Design the piece that turns the outer link of a wafer robot's arm about its elbow, driven by a 6 mm wide 3GT belt at 25 teeth. It runs on two 688 bearings (8 x 16 x 5) whose outer faces lie at z 0 and 20 mm on a fixed post; the belt runs at z 2 to 8, on a loose-made flange ring with an 18.2 mm bore at z 0 to 1.5, and the piece leaves the inner link through a 28 mm hole at z 13 to 17. On top, at z 20, the outer link seats with a 27 mm bore 1 mm deep and four M2.5 screws on a 21.5 mm circle. The belt's torque reaches 0.9 Nm, static charge must pass through, the air is clean, and 60 are needed a year.

Pulley, bearing housing and link seat are one piece, so no joint between them can slip or run out. The outside and both 16 mm bearing seats are turned in one chucking from 6061; the teeth are then milled while the neck is held.

The 25 teeth measure 23.1 mm over their tips, and 2.4 mm of wall remains between groove and bearing seat. Above them the neck widens to 27 mm. It serves as the belt's upper rim, fills the 28 mm hole to a gap of about 0.5 mm, and centres the outer link. Each M2.5 thread in it has about 1.5 mm of metal on both sides.

Below the teeth is only an 18 mm spigot, so the cutter can run out. The flange ring is bonded on it afterwards. A 10 mm rib with a 14 mm bore keeps the outer rings apart. At 0.9 Nm the belt pulls 0.9/0.0119 = 75 N. Nickel lets charge pass.

The model, in build123d:

```python
"""Elbow sleeve. The small pulley of the 3GT belt; its neck is the belt's upper rim, and carries the outer link."""

import math
from build123d import *

PITCH = {2.5: 0.45, 3: 0.5, 4: 0.7, 5: 0.8, 6: 1.0}
JOINT_BEARING = (8, 16, 5)
LEAD_IN = 0.3
SLIP = 0.04
BELT_PITCH = 3
BELT_CORD = 0.38
SMALL_TEETH = 25
GROOVE_R = 0.85
GROOVE_DEPTH = 1.15
TOOTH_TIP_R = 0.3
TEETH_W = 7
SMALL_PHASE = 7.8
BELT_FLANGE_T = 1.5
SLEEVE_SPIGOT = 18
SHOULDER_PULLEY_PCD = 31
SHAFT_PCD = 24
SLEEVE_L, SLEEVE_D, SLEEVE_PCD, JOINT_LIP_D = 20, 27, 21.5, 14
WRIST_PCD = 22
UP, DOWN = (Align.CENTER, Align.CENTER, Align.MIN), (Align.CENTER, Align.CENTER, Align.MAX)
CUT = Mode.SUBTRACT
CENTRE = [(0, 0)]


def on_z(z, spots=CENTRE, way=1):
    return [Location(Plane((x, y, z), x_dir=(1, 0, 0), z_dir=(0, 0, way))) for x, y in spots]


def polar(r, degrees, x=0):
    return x + r * math.cos(math.radians(degrees)), r * math.sin(math.radians(degrees))


def bolt_circle(pcd, count, start=45, x=0):
    return [polar(pcd / 2, start + 360 * k / count, x) for k in range(count)]


def holes(places, d, depth):
    with Locations(*places):
        Cylinder(d / 2, depth, align=DOWN, mode=CUT)


def drilled(places, d, depth):
    """Blind holes that end in the point of a 118 degree drill."""
    holes(places, d, depth)
    with Locations(*(p * Pos(0, 0, -depth) for p in places)):
        Cone(0, d / 2, d / 2 / math.tan(math.radians(59)), align=DOWN, mode=CUT)


def tapped(places, m, depth):
    """Blind threads, drilled three pitches deeper."""
    drilled(places, m - PITCH[m], depth + 3 * PITCH[m])
    holes(places, m, depth)


def lead_ins(places, d):
    with Locations(*places):
        Cone(d / 2, d / 2 + LEAD_IN, LEAD_IN, align=DOWN, mode=CUT)


def seats(places, d, depth):
    """H7 bores for bearings and pilots."""
    holes(places, d, depth)
    lead_ins(places, d)


def turned(start, steps, lead=0.3):
    """A round body along z from start, through steps (diameter, up to z), with a lead-in at both ends."""
    points, z = [], start
    for d, end in steps:
        points += [(d / 2, z), (d / 2, end)]
        z = end
    first, last = points[0][0], points[-1][0]
    if lead:
        points = [(first - lead, start), (first, start + lead), *points[1:-1], (last, z - lead), (last - lead, z)]
    with BuildSketch(Plane.XZ) as section:
        Polygon((0, start), *points, (0, z), align=None)
    revolve(section.sketch, Axis.Z)


def tip_radius(teeth):
    return teeth * BELT_PITCH / (2 * math.pi) - BELT_CORD


def tooth_angle(teeth):
    """Where a pulley's first tooth stands."""
    return 180 / teeth + SMALL_PHASE * (teeth == SMALL_TEETH)


def toothed_outline(teeth, z):
    with BuildSketch(Plane.XY.offset(z)) as outline:
        Circle(tip_radius(teeth))
        with PolarLocations(tip_radius(teeth) - GROOVE_DEPTH + GROOVE_R, teeth, tooth_angle(teeth) - 180 / teeth):
            Circle(GROOVE_R, mode=CUT)
        fillet(outline.vertices(), TOOTH_TIP_R)
    return outline.sketch


PULLEY_SCREWS, SHAFT_SCREWS, SLEEVE_SCREWS, BLADE_SCREWS = (bolt_circle(pcd, 4) for pcd in (SHOULDER_PULLEY_PCD, SHAFT_PCD, SLEEVE_PCD, WRIST_PCD))

_, seat, wide = JOINT_BEARING
with BuildPart() as part:
    Cylinder(SLEEVE_SPIGOT / 2, BELT_FLANGE_T, align=UP)
    extrude(toothed_outline(SMALL_TEETH, BELT_FLANGE_T), TEETH_W)
    turned(BELT_FLANGE_T + TEETH_W, [(SLEEVE_D - SLIP, SLEEVE_L)])
    holes(on_z(SLEEVE_L), JOINT_LIP_D, SLEEVE_L)
    seats(on_z(SLEEVE_L) + on_z(0, way=-1), seat, wide)
    tapped(on_z(SLEEVE_L, SLEEVE_SCREWS), 2.5, 6)

result = part.part
```
